Thirty times a year we need the rotating centre of a strap reel, which carries a 20 kg coil, 150 mm wide, between two side discs. From the reel's mid-plane, the discs' inner faces lie at ±75 mm; they are 4 mm thick with 60 mm bores, and the front one comes off at each coil change. The reel turns on two 6005 bearings (25 × 47 × 12) on a fixed spindle, their outer faces at ±80, and a brake disc behind the rear side disc passes up to 32 N m through four M6 screws on a 75 mm circle.

Bearings, discs and brake must all run true to one axis, so the hub is turned from bar with a bearing seat at each end. Aluminium keeps it near 2 kg; in steel it would be about 6.

The body is 90 across and 150 long between the discs, just large enough to put the 75 mm screw circle on its end face. Spigots of 59.7 centre the discs and let the front one slide off by hand. They are 5 long, 1 more than a disc.

The bearing seats are 46.98, a light press fit, and 12 deep. Between them the bore drops to 40, which gives each outer ring a shoulder. Around the bearings 6 mm of wall remain.

Braking loads each M6 screw with 32 / 0.0375 / 4 = 213 N. The holes are 16 deep, at the brake's end only.

The model, in FreeCAD:

```python
"""Reel hub."""

import math

import FreeCAD as App
import Part
from FreeCAD import Vector

Z = Vector(0, 0, 1)


def circle(d, count, start=0):
    return [(d / 2 * math.cos(a), d / 2 * math.sin(a)) for a in (math.radians(start + 360 * k / count) for k in range(count))]


LARGE_BEARING = (25, 47, 12)
SEAT_GRIP = 0.02
COIL_W = 150
REEL_HUB_D = 90
REEL_SPIGOT = 60
REEL_HUB_SCREWS = circle(75, 4, 45)
REEL_HALF = COIL_W / 2 + 5


def drill(shape, points, way, d, depth):
    return shape.cut([Part.makeCylinder(d / 2, depth, Vector(*point), way) for point in points])


def turn(profile):
    """Revolves (diameter, z) corners about z."""
    corners = [Vector(d / 2, 0, z) for d, z in profile]
    face = Part.Face(Part.makePolygon(corners + corners[:1]))
    return face.revolve(Vector(0, 0, 0), Z, 360)


_, seat, wide = LARGE_BEARING
side = [
    (REEL_HUB_D, COIL_W / 2),
    (REEL_SPIGOT - 0.3, COIL_W / 2),
    (REEL_SPIGOT - 0.3, REEL_HALF - 1),
    (REEL_SPIGOT - 2.3, REEL_HALF),
    (seat + 1, REEL_HALF),
    (seat - SEAT_GRIP, REEL_HALF - 0.5),
    (seat - SEAT_GRIP, REEL_HALF - wide),
    (seat - 7, REEL_HALF - wide),
]
hub = turn(side + [(d, -z) for d, z in side[::-1]])
hub = drill(hub, [(x, y, -COIL_W / 2) for x, y in REEL_HUB_SCREWS], Z, 6, 16)

result = hub
Part.show(result)
```
